- Middle link of a robot's telescopic arm: it slides 450 mm on a carriage, and the tool's stage slides on it.
- Datum: x forward and y outboard from its axis, z up from the lower pulley.
- Carriage rail on y −23: z 29 to 1,049, M4 from z 59 every 60.
- Tool stage's blocks, 34 wide, on x 27 at z 133 and 260, and a catch at z 339: M4 screws from behind, y ±13, 13 above and below each centre.
- Pulley screws, M8, through y −23 at z 0 and 1,077.5 ±3; inside, nuts 38 × 14 × 20 lie against that wall.
- Cap on the top end, z 1,108: it plugs 8 mm into the box, and its two M5 jack screws draw the upper nut up to tighten the pulleys' belt.
- Drive belt clamps on y 23: M5 at z 21, 1,066, 1,096 (x ±18), −17 (x ±15).
- Stops on x −27: M5 at z −13, 0, 564, 577.
- Load: 60 N m over 410 mm when lowered.
- 200 a year.

All four sides carry something and the nuts sit inside, so this is a box: 54 × 46 mm outside and 42 × 32 mm inside, extruded in 6063-T6 and sawn to 1,138 mm. It weighs 3.5 kg; a solid bar would weigh 7.6 kg.

The walls are 7 mm where the rail and the belt clamps are screwed on and 6 mm at front and rear, enough for M4 and M5 threads without inserts. When lowered it bends by 60,000 × 410 / (69,000 × 323,000) = 1.1 mrad, about 1 mm at a tool 1 m below.

An extruded face is not straight enough for a rail. The die therefore leaves 2 mm of stock on two faces. Routing it away cuts the seats and leaves 3 mm wide shoulders, against which the rail and the blocks are pushed. The upper pulley's hole is a slot for tightening its belt.

The part in CadQuery (millimetres):

```python
"""Product first stage. Here y is positive inboard, and the lower pulley's axis is at z 165."""

import cadquery as cq

OVERRUN = 5  # from a software limit to its bumper or shock absorber
CLEARANCE = {4: 4.5}
GUIDE_W, BLOCK_W, BLOCK_L, BLOCK_HOLES = 15, 34, 57, 26
SEAT_STOCK, SHOULDER = 2, 3  # every rail seat is cut so deep, and leaves a datum shoulder at least so wide beside the rail
RAIL_PITCH = 60
CLAMP_L = 40
CLAMP_SCREWS = ((-15, 15), (-18, 18))
LUG_X = 38
LUG_SCREWS = (-15, 15)
STOP_SCREWS = (-20, -33)
BUMPER_L = 12
OUT, STROKE = -1, 900
STAGE_X, STAGE_W, STAGE_Z = 27, 23, (135, 1273)
STAGE_VOID = (21, 16)
RAIL_START, RAIL_L, RAIL_FIRST = 194, 1020, 30
LIFT_BELT_Z, LIFT_BELT_L, LIFT_DOG_Z = 166, 1100, (202, 242)
DOUBLING_Z = (165, 1242.5)
DOUBLING_TRAVEL = 6
AXLE_HOLE = 8.5
SLIDE_BLOCK_Z = (298, 425)
SLIDE_Z = (182, 1000)
CATCH_L = 36
CATCH_GAP = 8
BUFFER = (18, 32, 20)
RIGHT = (1, 0, 0)
UP = (0, 0, 1)


def both(half, middle=0):
    return (middle - half, middle + half)


def side(*ws):
    """y in the arm's frame, from distances outboard."""
    return tuple(OUT * w for w in ws)


def slab(xs, ys, zs):
    spans = (xs, ys, zs)
    return cq.Workplane().box(*(abs(b - a) for a, b in spans)).translate(tuple(sum(span) / 2 for span in spans))


def rail_holes():
    return range(RAIL_START + RAIL_FIRST, RAIL_START + RAIL_L, RAIL_PITCH)


def block_holes(centres):
    return [v for centre in centres for v in both(BLOCK_HOLES / 2, centre)]


def shoulder(edge):
    """Across a datum shoulder, from the middle of the rail or block that it locates."""
    return (edge, edge + SHOULDER)


def belt_holes(length):
    """Where the anchor, the tension clamp and its lug are screwed to a belt's beam."""
    along = (*both(CLAMP_SCREWS[0][1], length - CLAMP_L / 2), CLAMP_L / 2)
    clamps = [(u, v) for u in along for v in CLAMP_SCREWS[1]]
    return clamps + [(CLAMP_L / 2 - LUG_X, v) for v in LUG_SCREWS]


STOP_GAP = OVERRUN + BUMPER_L


def stop_holes():
    lower, upper = LIFT_DOG_Z[0] - STOP_GAP, LIFT_DOG_Z[1] + STROKE / 2 + STOP_GAP
    return [(lower + s, 0) for s in STOP_SCREWS] + [(upper - s, 0) for s in STOP_SCREWS]


def catch_z():
    return SLIDE_Z[1] - BUFFER[2] - STROKE / 2 - CATCH_GAP - CATCH_L / 2


def through_screws():
    """Those that pass the first stage from behind, into the second stage's blocks and its catch."""
    return [(z, y) for z in block_holes((*SLIDE_BLOCK_Z, catch_z())) for y in block_holes((0,))]


def first_stage_section():
    """As extruded, with stock on the inboard face and on the front; one die serves both arms."""
    outline = slab((-STAGE_X, STAGE_X + SEAT_STOCK), side(-STAGE_W - SEAT_STOCK, STAGE_W), STAGE_Z)
    void = slab(both(STAGE_VOID[0]), both(STAGE_VOID[1]), STAGE_Z)
    return outline.edges("|Z").fillet(1.5).cut(void.edges("|Z").fillet(0.5))


def first_stage_shoulders():
    """Beside its own rail, and beside the second stage's blocks."""
    blocks = (SLIDE_BLOCK_Z[0] - BLOCK_L / 2, SLIDE_BLOCK_Z[1] + BLOCK_L / 2)
    return ((shoulder(GUIDE_W / 2), side(-STAGE_W, -STAGE_W - SEAT_STOCK), (RAIL_START, RAIL_START + RAIL_L)),
            ((STAGE_X, STAGE_X + SEAT_STOCK), side(*shoulder(BLOCK_W / 2)), blocks))


def first_stage():
    outboard, inboard, wall = (0, OUT, 0), (0, -OUT, 0), STAGE_W - STAGE_VOID[1]
    stage = first_stage_section().intersect(slab(both(STAGE_X), both(STAGE_W), STAGE_Z))
    for spans in first_stage_shoulders():
        stage = stage.union(slab(*spans))

    # on each of these planes, local x runs up the stage
    rail_face = cq.Workplane(cq.Plane((0, -OUT * STAGE_W, 0), UP, outboard))
    belt_face = cq.Workplane(cq.Plane((0, OUT * STAGE_W, LIFT_BELT_Z), UP, inboard))
    rear_face = cq.Workplane(cq.Plane((-STAGE_X, 0, 0), UP, RIGHT))

    return (
        stage
        .cut(rail_face.pushPoints([(z, 0) for z in rail_holes()]).circle(4 / 2).extrude(wall))
        .cut(rail_face.pushPoints([(DOUBLING_Z[0], 0)]).circle(AXLE_HOLE / 2).extrude(wall))
        # the upper axle slides to tighten the doubling belt
        .cut(rail_face.pushPoints([(DOUBLING_Z[1], 0)]).slot2D(DOUBLING_TRAVEL + AXLE_HOLE, AXLE_HOLE).extrude(wall))
        .cut(belt_face.pushPoints(belt_holes(LIFT_BELT_L)).circle(5 / 2).extrude(wall))
        .cut(rear_face.pushPoints(stop_holes()).circle(5 / 2).extrude(STAGE_X - STAGE_VOID[0]))
        .cut(rear_face.pushPoints(through_screws()).circle(CLEARANCE[4] / 2).extrude(2 * STAGE_X))
    )


result = first_stage()
```
